Cables pass through the middle of a robot's shoulder joint, right beside a spinning gear shaft. Please design the sleeve that keeps them apart. It also has to turn the joint's angle sensor.

Datum is the inner end face of the arm's hub; distances run from there into the joint. The hub turns with the arm and has a 14 mm bore, open for at least 40 mm behind the face. The gear shaft, with a 15 mm bore, lies from 27 to 76 mm and turns at up to 170 rpm in grease. The sensor's ring has a 14.1 mm bore, lies from 77 to 83 mm and gets bonded on. Plugs 12 mm across must pass through.

The load is only the cables' drag and the sensor's own weight. One per robot, 30 a year.

Everything is decided between a 12 mm plug inside and a 15 mm spinning bore outside. I give the plug a 12.5 mm bore and make the outside 14 mm. That leaves a 0.75 mm wall and 0.5 mm of clearance to the shaft all round.

So thin a wall wants a stiff, tough metal that doesn't rust next to grease and damp cables: stainless 304, turned from tube.

The sleeve is 102 mm long. Its first 18 mm are 14.03 mm across and press into the hub's 14 mm bore, which holds it straight and makes it turn with the arm. It then reaches 84 mm past the hub's face, through the gear shaft and 1 mm beyond the sensor's ring. The plain 14 mm outside leaves 0.05 mm all round for the ring's adhesive. Both ends have 0.3 mm chamfers, outside and inside.

The model, in FreeCAD:

```python
"""Cable tube. Shields the harness from the input shaft and turns the encoder.

The hub's inner end face lies at y = -28; the brief's distances run from there toward +y.
"""

import FreeCAD as App
import Part
from FreeCAD import Vector

PLUG_WAY = 12.5
START, STEP, END = -46, -28, 56
EDGE = 0.3
Y = Vector(0, 1, 0)

seat = Part.makeCylinder(14.03 / 2, STEP - START, Vector(0, START, 0), Y)
tube = Part.makeCylinder(14 / 2, END - STEP, Vector(0, STEP, 0), Y)
bore = Part.makeCylinder(PLUG_WAY / 2, END - START, Vector(0, START, 0), Y)
part = seat.fuse(tube).removeSplitter().cut(bore)

# lead-in chamfers on the outer and inner rims of both ends
rims = [e for e in part.Edges
        if min(abs(e.CenterOfMass.y - START), abs(e.CenterOfMass.y - END)) < 1e-4]
result = part.makeChamfer(EDGE, rims)
Part.show(result)
```
